Three fingers of a toy robot's claw swing on 2 mm pins, 16 mm long, set across a 20 mm radius at 120°. This is the lower shell of their hub, which should glow from a lamp above. The plane of the pins is the split with the upper shell, and depths count down from it. Each finger is 11 mm wide and swings out by 40°. Inside, a disc of 22.6 mm moves on the axis down to 8.5 mm depth, and the end of its rod to 9.5 mm. During assembly, parts are pressed on this rod from above, so its lower end must be backed from outside. A plate 13.5 mm above the split has three screw holes, 14.6 mm from the axis, midway between the fingers; it must clamp both shells. Each pin carries about 5 N, and the claw will be dropped. The run is 60,000 a year.

Drops and a glowing shell together point to tinted polycarbonate, moulded with 1.5 mm walls. This plastic cracks from sharp inside corners, though, and as drawn the slots' inner corners and the roots of posts and cheeks have no radius. They must be rounded to 0.6 mm before the mould is made.

The dome is 38 mm across at the split and 13.5 mm deep, which leaves about 1 mm under the moving disc. Three slots, 11.8 mm wide, run out through the bottom, so the fingers can swing and the mould needs no slides.

Beside each slot stand thick cheeks with half-round seats for the pin. Each supports about 2.1 mm of pin at its end and is closed beyond it, so the pin can't wander. The upper shell shuts the seats, and round knuckles cover them outside. As drawn, though, the cheeks are about 3.4 mm of solid plastic on a 1.5 mm shell, and will leave sink marks on the knuckles. Before the mould is made, each must be cored from the split down to the knuckle's wall: 1.3 mm stays beside the slot to carry the pin, then comes a 1.2 mm gap, then a 0.9 mm rib that stops the pin's end. With 2.5 N at each end, the pin then presses on its seat with only about 1 MPa.

Three posts rise 13.5 mm through the upper shell to the plate. One set of 2.2 mm screws is thus meant to clamp plate and both shells. As drawn it may miss the upper one: the posts end level with that shell's top, so a post moulded slightly long holds the plate off it and leaves it loose. The posts must be made 0.2 mm shorter, 13.3 mm above the split, before the mould is made. At 14.6 mm radius the posts clear the disc by about 1 mm.

A 3 mm hole in the middle of the floor lets in the pin that backs the rod during pressing.

CAD program (build123d, mm):

```python
"""Claw dome."""

import math
from build123d import *

rib_t, rib_draft = 1.1, 0.6  # default thickness, and draft in degrees; the cheeks here are drawn 4 mm thick, and the slots leave about 3.4
draft = 0.8  # degrees, on posts and cores
far = 70.0  # beyond any shell
small_post_d = 4.4
small_pilot_d = 1.75
pin_d = 2.0
claw_plate_t = 92.0
finger_t = 105.5
finger_circle = 20.0
hub_r = 19.0
hub_ball_r = 6.4
hub_post_r = 14.6
finger_half = 5.5
anvil_hole_d = 3.0  # in the dome: a pin backs the rod through it while disc and cap are pressed on


def tan(degrees):
    return math.tan(math.radians(degrees))


def polar(r, degrees, centre=(0, 0)):
    return centre[0] + r * math.cos(math.radians(degrees)), centre[1] + r * math.sin(math.radians(degrees))


def rectangle(width, height, at=(0, 0)):
    return [(at[0] + sx * width / 2, at[1] + sy * height / 2) for sx, sy in ((-1, -1), (1, -1), (1, 1), (-1, 1))]


def corners(points):
    return zip([points[-1], *points[:-1]], points, [*points[1:], points[0]])


def anticlockwise(points):
    return list(points) if sum(b[0] * c[1] - b[1] * c[0] for _, b, c in corners(points)) > 0 else list(points)[::-1]


def inset(points, by):
    """The outline moved inward by that much; outward if negative."""
    moved = []
    for a, b, c in corners(anticlockwise(points)):
        n, m = (Vector(p[1] - q[1], q[0] - p[0]).normalized() for p, q in ((a, b), (b, c)))
        moved.append(tuple(Vector(b) + (n + m) * (by / (1 + n.dot(m))))[:2])
    return moved


def outline(points, radius=0.0, z=0.0):
    """A face at height z, its corners rounded as far as its sides allow."""
    stops = []
    for a, b, c in corners([Vector(*p, z) for p in anticlockwise(points)]):
        u, v = (a - b).normalized(), (c - b).normalized()
        half = math.radians(u.get_angle(v)) / 2
        cut = min(radius / math.tan(half), 0.45 * (a - b).length, 0.45 * (c - b).length)
        r = cut * math.tan(half)
        stops.append((b + u * cut, b + (u + v).normalized() * (r / math.sin(half) - r), b + v * cut) if cut > 0.15 else (b,))
    edges = []
    for here, after in zip(stops, stops[1:] + stops[:1]):
        edges += [Edge.make_three_point_arc(*here)] if len(here) == 3 else []
        edges.append(Edge.make_line(here[-1], after[0]))
    return Face(Wire(edges))


def block(points, z0, z1, radius=0.0, angle=draft):
    """A prism with draft: it has the outline at z0 and narrows toward z1, or widens if the angle is negative."""
    by = abs(z1 - z0) * tan(angle)
    if radius:
        big, za, zb = (points, z0, z1) if by > 0 else (inset(points, by), z1, z0)
        face = outline(big, radius, za)
        return Solid.extrude_taper(face if zb > za else -face, (0, 0, zb - za), abs(angle))
    low, high = ([Vector(*p, z) for p in ring] for ring, z in ((anticlockwise(points), z0), (inset(points, by), z1)))
    sides = [(low[k - 1], low[k], high[k], high[k - 1]) for k in range(len(low))]
    return Solid(Shell([Face(Wire.make_polygon(ring)) for ring in (low, high, *sides)])).fix()


def rib(a, b, z0, z1, thickness=rib_t):
    """A rib from a to b, with its crest at z0 and its root toward z1."""
    across = Vector(a[1] - b[1], b[0] - a[0]).normalized() * (thickness / 2)
    return block([tuple(Vector(p) + across * s)[:2] for p, s in ((a, 1), (a, -1), (b, -1), (b, 1))], z0, z1, angle=-rib_draft)


def rod(at, d, z0, z1):
    return Solid.make_cylinder(d / 2, abs(z1 - z0), Plane((*at[:2], min(z0, z1))))


def cone(at, d0, d1, z0, z1):
    return Solid.make_cone(d0 / 2, d1 / 2, abs(z1 - z0), Plane((*at[:2], z0), x_dir=(0.8, 0.6, 0), z_dir=(0, 0, z1 - z0)))


def post(at, d, z0, z1, angle=draft):
    """A post or core pin, d across at z0, that grows toward its root at z1."""
    return cone(at, d, d + 2 * abs(z1 - z0) * tan(angle), z0, z1)


def turned(profile, side=0, past=False):
    """A body of revolution about Y from (radius, Y) points; three points in a list are an arc.

    With side: the half on that side, or with past the whole, its seam behind.
    """
    edges, last = [], None
    for step in [*profile, profile[0]]:
        first, end = (step[0], step[-1]) if isinstance(step, list) else (step, step)
        edges += [Edge.make_line(last, first)] if last and math.dist(last, first) > 1e-6 else []
        edges += [Edge.make_three_point_arc(*step)] if isinstance(step, list) else []
        last = end
    face = Face(Wire(edges))
    if side and not past:
        return Solid.revolve(face, 180, Axis((0, 0, 0), (0, -side, 0)))
    return Solid.revolve(face.rotate(Axis.Y, 90 * (side or 1)), 360, Axis.Y)


def upright(shape):
    """A shape built along Z, laid along Y."""
    return shape.rotate(Axis.X, -90)


def bore(at, d, z0, z1):
    """A cored hole from its mouth at z0, d across half-way down."""
    return post(at, d - abs(z1 - z0) * tan(draft), z1, z0)


finger_angles = (90, 210, 330)
hub_posts = [polar(hub_post_r, a + 60) for a in finger_angles]
hub_height, finger_pin = finger_t - claw_plate_t, 16.0


def hub_form(side, depth=0.0):
    past, r = -side * bool(depth), hub_r - depth
    profile = ([(0, past), (r, past), (r - 0.25, hub_height + bool(depth)), (0, hub_height + bool(depth))] if side > 0 else
               [(0, past), (r, past), (r - 0.8, -4.5), (r - 4.5 + depth / 2, depth - 10.5), (6, depth - 12), (4, depth - 13.5), (0, depth - 13.5)])
    ball = turned([(0, past), (hub_ball_r - depth, past),
                   [(hub_ball_r - depth - 0.01, side * 0.3), polar(hub_ball_r - depth, side * 45), (1, side * (hub_ball_r - depth - 0.07))],
                   (0, side * (hub_ball_r - depth - 0.07))]).rotate(Axis.X, 90)
    return turned(profile).rotate(Axis.X, 90).fuse(*(Rot(0, 0, a) * Pos(finger_circle - 0.5, s * 7.6) * ball for a in finger_angles for s in (1, -1)))


def hub_openings(side):
    """The slots for the fingers, and the seats of their pins."""
    slot = block(rectangle(30, 2 * finger_half + 0.8, (finger_circle + 7.5, 0)), -side * 2, side * (8.5 if side > 0 else 20))
    seat = Pos(finger_circle, 0) * upright(rod((0, 0), pin_d + 0.06, -finger_pin / 2 - 0.1, finger_pin / 2 + 0.1))
    return [Rot(0, 0, a) * shape for a in finger_angles for shape in (slot, seat)]


side = -1

cheeks = [Rot(0, 0, a) * rib((finger_circle - 3, s * 7.2), (finger_circle + 3, s * 7.2), -side * 2, side * 6, 4)
          for a in finger_angles for s in (1, -1)]
with BuildPart() as hub:
    add(hub_form(side))
    add(hub_form(side, 1.5).cut(*cheeks, *([] if side > 0 else [post(at, small_post_d + 0.1, 2, -far) for at in hub_posts])), mode=Mode.SUBTRACT)
    if side < 0:
        add([post(at, small_post_d - 0.4, hub_height, 0) for at in hub_posts])
        add([bore(at, small_pilot_d - 0.1, hub_height + 0.5, hub_height - 14) for at in hub_posts], mode=Mode.SUBTRACT)
        add(rod((0, 0), anvil_hole_d, 0, -far), mode=Mode.SUBTRACT)
    add(hub_openings(side), mode=Mode.SUBTRACT)

result = hub.part
```
